The body that tilts at the end of a robot's forearm houses the drive of the last axis. Origin: tilt axis, middle plane; x ahead, z up.

It hangs between cheeks 96 mm apart. Near side: reducer output, 60 mm across, face at y −31, sixteen M3 on a 54 circle. Far side: bearing 65 x 7, outer face at y 45.5, with leads coming through. The last axis is vertical at x 42. Its drive, on a mount 81 mm across, goes in from below; the mount's top lies at z −47 and the 40 mm square motor rises to z 54. Two leads loop once round the motor and must be reachable.

A stop dog, 9 x 10 mm, reaches in from the near cheek to y −36.5 at 41.5 radius; tilting covers 237°. Peak torque is 56 N m. Dusty hall; 300 a year.

Two crossing barrels with a hood over the motor make a closed, hollow shape. I sand-cast it round one core in A356, with walls of about 5 mm. Machining it from solid would mean reaching round corners.

The tilt barrel is 105 mm across and 93 wide, which leaves 1.5 mm at each cheek. Reducer and bearing seats are bored from the two sides on one line. The drive's 81 mm bore is cut from below, and six countersunk M4 screws hold the mount from outside.

The stop dog runs in a bent groove, 11 mm wide and 11 deep, with room for a soft pad in each end. I leave that side of the casting solid, so 4 mm stays under the groove.

The hood runs forward into a nose with an 18 x 56 mm window, through which the leads can be reached. A 25 mm hole in the roof is plugged.

CAD program (CadQuery, mm):

```python
"""Wrist body. It tilts about axis 5, between the cheeks of the carrier, and holds the drive of axis 6, the last."""

import math
import cadquery as cq

TWIST_X = 42
DRAFT = 1.2
LEAD = 0.5  # lead-in chamfers
BEARING_FLOAT = 0.02
CLEARANCE = {2.5: 2.9, 3: 3.4, 4: 4.5, 5: 5.5, 6: 6.6, 8: 9, 10: 11}
SUNK_HEAD = 2.24  # ISO 10642: head to thread
DRILL_POINT = 118
ZERO_PIN, ZERO_FORK, ZERO_DEEP = 4, 3, 3.5  # reamed holes for mastering: a pin goes through the far cheek at axis 5, a two-pin fork across the seam at axis 6
BUFFER_GAP = 0.7
BODY_Y = 46.5
CARRIER_SEAT_Y = 55
WRIST_SWING = (-95, 142)  # from straight, just short of the carrier each way: the wrist body's offset makes it lopsided
WRIST_BEARING = (50, 65, 7)  # 6810
WRIST_STOP_R, WRIST_GROOVE, WRIST_PAD = 41.5, (11, 11), (14, 9, 10)  # the end stop: a dog in the near cheek runs in a groove of the wrist body, with a pad in each end
WRIST_DOG_NOSE = (9, 10)
WRIST_ZERO_R, WRIST_FLANGE_BORE, WRIST_DRIVER_WAY = 43.5, 24, 62.5
BODY_R, COLUMN_R, BODY_TOP, BODY_END = 52.5, 46, 70, -85
NOSE_X, NOSE_Y, NOSE_Z = 92, 23, (-52, 50)
NOSE_LID, NOSE_WINDOW, NOSE_LID_Z = (32, 86), (18, 56), -2
MOUNT_D, MOUNT_Z, MOUNT_SCREW_Z = 81, (-67, -47), -62
MOUNT_SCREW_ANGLES = (-122, -66, -24, 24, 66, 122)
TOP_PLUG, TOP_PLUG_X = 25, 68
BODY_CLIP_XZ = (-14, 10)
WAVE_17 = dict(nose=60, length=24, out_pcd=54)
WAVE_HOLES = {"out_pcd": 16}
SEAL_LIP = 4
SEAL_STEP = 2


def polar(r, angle, x=0, y=0):
    return x + r * math.cos(math.radians(angle)), y + r * math.sin(math.radians(angle))


def bolt_circle(pcd, count, first=0):
    return [polar(pcd / 2, first + 360 * k / count) for k in range(count)]


def on_y(points, y, out):
    """Places on a face square to y; the z of each place points out of the face."""
    return [cq.Location(cq.Plane((x, y, z), (1, 0, 0), (0, out, 0))) for x, z in points]


def round_z(r, angle, z, x=0):
    """A place on a drum about z, looking outward."""
    u, v = polar(r, angle)
    return cq.Location(cq.Plane((x + u, v, z), (0, 0, 1), (u, v, 0)))


ALONG_Y = cq.Plane((0, 0, 0), (1, 0, 0), (0, 1, 0))
TWIST_AXIS = cq.Plane((TWIST_X, 0, 0), (1, 0, 0), (0, 0, 1))


def rod(d, z0, z1, on):
    return cq.Workplane(on).workplane(offset=z0).circle(d / 2).extrude(z1 - z0)


def bore_all(places, profile):
    """Cutters turned from a profile of (r, z), one at each place."""
    cutter = cq.Workplane("XZ").polyline(profile).close().revolve(360, (0, 0, 0), (0, 1, 0)).val()
    return cq.Workplane(obj=cq.Compound.makeCompound([cutter.moved(place) for place in places]))


PLAIN = "a clearance, which takes no lead-in"


def seat(place, *steps):
    """A stepped bore of (diameter, depth) from a face, with a lead-in at each step but those marked PLAIN."""
    profile, top = [(0, 1), (steps[0][0] / 2 + LEAD, 1)], 0
    for d, depth, *plain in steps:
        profile += [(d / 2, -top), (d / 2, -depth)] if plain else [(d / 2 + LEAD, -top), (d / 2, -top - LEAD), (d / 2, -depth)]
        top = depth
    return bore_all([place], profile + [(0, -top)])


def drilled(places, d, depth, above=0):
    return bore_all(places, [(0, above), (d / 2, above), (d / 2, -depth), (0, -depth)])


def pointed(places, d, depth):
    """Blind holes that end in the drill's point."""
    return bore_all(places, [(0, 1), (d / 2, 1), (d / 2, -depth), (0, -depth - d / 2 / math.tan(math.radians(DRILL_POINT / 2)))])


def countersunk(places, m, depth):
    r, wide = CLEARANCE[m] / 2, SUNK_HEAD * m / 2
    return bore_all(places, [(0, 2), (wide + 2, 2), (r, r - wide), (r, -depth), (0, -depth)])


def barrel(r, half):
    """A joint's barrel about y, with draft to both sides."""
    return (
        cq.Workplane(cq.Plane((0, 0, 0), (0, 0, -1), (1, 0, 0)))
        .polyline([(0, -half), (r, -half), (r + half * math.tan(math.radians(DRAFT)), 0), (r, half), (0, half)])
        .close()
        .revolve(360, (0, 0, 0), (0, 1, 0))
    )


def wrist_hood(wall):
    """The wrist body's top and nose, over the motor of axis 6."""
    r, y, x = COLUMN_R + 0.4 - wall, NOSE_Y - wall, NOSE_X - wall
    flank = math.degrees(math.atan2(y, x - TWIST_X) + math.acos(r / math.hypot(y, x - TWIST_X)))
    points = [(-20, -8), (45, -24), (110, NOSE_Z[0] - 10 + wall), (110, NOSE_Z[1] - 7 - wall), (42, BODY_TOP + 3 - wall), (-20, BODY_TOP + 1 - wall)]
    view = cq.Sketch().polygon(points + points[:1]).vertices(">Y").fillet(60)
    plan = (
        cq.Workplane("XY", origin=(0, 0, -80))
        .moveTo(*polar(r, -flank, TWIST_X))
        .lineTo(x, -y)
        .lineTo(x, y)
        .lineTo(*polar(r, flank, TWIST_X))
        .threePointArc((TWIST_X - r, 0), polar(r, -flank, TWIST_X))
        .close()
        .extrude(170)
        .edges("|Z and >X")
        .fillet(8 - wall)
    )
    hood = cq.Workplane("XZ").placeSketch(view).extrude(60, taper=2).mirror("XZ", union=True).intersect(plan)
    if not wall:
        # the rim of the top, without the ridge and the lines across it
        hood = (
            hood.edges()
            .filter(lambda e: e.BoundingBox().zmin > 30 and abs(e.Center().y) > 1)
            .filter(lambda e: e.BoundingBox().xlen > 2 or e.Center().x > NOSE_X - 1)
            .fillet(6)
        )
    return hood


BODY_ZERO = on_y([(0, WRIST_ZERO_R)], BODY_Y, 1)[0]  # in line with the carrier's when the wrist is straight
WRIST_OUTPUT_Y = WAVE_17["length"] - CARRIER_SEAT_Y
WRIST_OUTPUT_SCREWS = on_y(bolt_circle(WAVE_17["out_pcd"], WAVE_HOLES["out_pcd"], 180 / WAVE_HOLES["out_pcd"]), WRIST_OUTPUT_Y + 6, 1)
MOUNT_SCREWS = [round_z(COLUMN_R - 0.6, angle, MOUNT_SCREW_Z, TWIST_X) for angle in MOUNT_SCREW_ANGLES]
COLUMN_ZERO = round_z(COLUMN_R + 0.3, 90, BODY_END + 5, TWIST_X)
NOSE_HOLES = [(0, side * (NOSE_LID[1] / 2 - 7)) for side in (-1, 1)]
NOSE_PLACE = cq.Plane((NOSE_X, 0, NOSE_LID_Z), (0, 1, 0), (1, 0, 0))
HOOD_SLOPE = math.degrees(math.atan2(BODY_TOP + 10 - NOSE_Z[1], 68))
TOP_PLUG_PLACE = cq.Location((TOP_PLUG_X, 0, BODY_TOP + 3 - (TOP_PLUG_X - 42) * math.tan(math.radians(HOOD_SLOPE))), (0, HOOD_SLOPE, 0))
BODY_POST = on_y([BODY_CLIP_XZ], WRIST_OUTPUT_Y + 6, 1)[0]


def seal_step(r, y):
    """A step for the felt ring at one end of a barrel, from y on."""
    return cq.Workplane(ALONG_Y).workplane(offset=y).circle(r + 2).circle(r - SEAL_LIP).extrude(SEAL_STEP + 1)


def wrist_skin():
    column = rod(2 * COLUMN_R - 0.4, BODY_END, 0, cq.Plane((TWIST_X, 0, 0), (-1, 0, 0), (0, 0, 1)))
    return wrist_hood(0).union(column).union(barrel(BODY_R, BODY_Y))


def wrist_room():
    return (
        wrist_hood(5)
        .union(rod(2 * COLUMN_R - 11, MOUNT_Z[1] + 5, 0, TWIST_AXIS))
        .union(rod(2 * BODY_R - 10, 7 - BODY_Y, BODY_Y - 7, ALONG_Y))
        .cut(rod(2 * BODY_R - 4, -BODY_Y, WRIST_GROOVE[1] + 4 - BODY_Y, ALONG_Y))
        .cut(cq.Workplane("XY", origin=(140, 0, -100)).rect(200, 200).extrude(MOUNT_Z[1] + 5 + 100))
        .cut(rod(WAVE_17["nose"] + 10, -BODY_Y, WRIST_OUTPUT_Y + 8, ALONG_Y))
        .cut(rod(WRIST_BEARING[1] + 10, BODY_Y - 12, BODY_Y, ALONG_Y))
        .union(rod(WAVE_17["nose"] - 4, -BODY_Y, WRIST_OUTPUT_Y - 2, ALONG_Y))
        .union(rod(WRIST_FLANGE_BORE, -BODY_Y, 0, ALONG_Y))
        .union(rod(WAVE_17["nose"] - 3, 0, BODY_Y, ALONG_Y))
        .union(rod(MOUNT_D - 5, BODY_END, MOUNT_Z[1] + 6, TWIST_AXIS))
    )


WRIST_PAD_FACE = WRIST_DOG_NOSE[1] / 2 + BUFFER_GAP / 2  # from the dog's middle
WRIST_PAD_END = math.degrees((WRIST_PAD_FACE + WRIST_PAD[0]) / WRIST_STOP_R)


def wrist_track():
    """The groove for the stop dog of axis 5 and its two pads."""
    r, half = WRIST_STOP_R, WRIST_GROOVE[0] / 2
    spare = math.degrees(half / r)
    start = 90 + WRIST_SWING[0] - WRIST_PAD_END + spare
    end = 90 + WRIST_SWING[1] + WRIST_PAD_END - spare
    middle = (start + end) / 2
    return (
        cq.Workplane("XZ", origin=(0, -BODY_Y, 0))
        .moveTo(*polar(r + half, start))
        .threePointArc(polar(r + half, middle), polar(r + half, end))
        .threePointArc(polar(half, end + 90, *polar(r, end)), polar(r - half, end))
        .threePointArc(polar(r - half, middle), polar(r - half, start))
        .threePointArc(polar(half, start - 90, *polar(r, start)), polar(r + half, start))
        .close()
        .extrude(-WRIST_GROOVE[1])
    )


nose_window = cq.Workplane(NOSE_PLACE).rect(*NOSE_WINDOW).extrude(-7).edges("|X").fillet(6)
nose_threads = cq.Workplane(NOSE_PLACE).pushPoints(NOSE_HOLES).circle(3 / 2).extrude(-6)

body = (
    wrist_skin()
    .cut(wrist_room())
    .cut(seat(on_y([(0, 0)], -BODY_Y, -1)[0], (WAVE_17["nose"], WRIST_OUTPUT_Y + BODY_Y)))
    .cut(seat(on_y([(0, 0)], BODY_Y, 1)[0], (WRIST_BEARING[1] + BEARING_FLOAT, WRIST_BEARING[2] + 1.5), (WRIST_DRIVER_WAY, 13, PLAIN)))
    .cut(rod(WAVE_17["nose"] + 0.6, WRIST_OUTPUT_Y + 6, WRIST_OUTPUT_Y + 9, ALONG_Y))
    .cut(seal_step(BODY_R, -BODY_Y - 1))
    .cut(seal_step(BODY_R, BODY_Y - SEAL_STEP))
    .cut(drilled(WRIST_OUTPUT_SCREWS, CLEARANCE[3], 7))
    .cut(drilled([BODY_POST], 3, 6))
    .cut(seat(cq.Location(cq.Plane((TWIST_X, 0, BODY_END), (1, 0, 0), (0, 0, -1))), (MOUNT_D, MOUNT_Z[1] - BODY_END)))
    .cut(countersunk(MOUNT_SCREWS, 4, 7))
    .cut(nose_window)
    .cut(nose_threads)
    .cut(drilled([TOP_PLUG_PLACE], TOP_PLUG, 7, above=1))
    .cut(wrist_track())
    .cut(pointed([BODY_ZERO], ZERO_PIN, ZERO_DEEP))
    .cut(pointed([COLUMN_ZERO], ZERO_FORK, ZERO_DEEP))
)

result = body
```
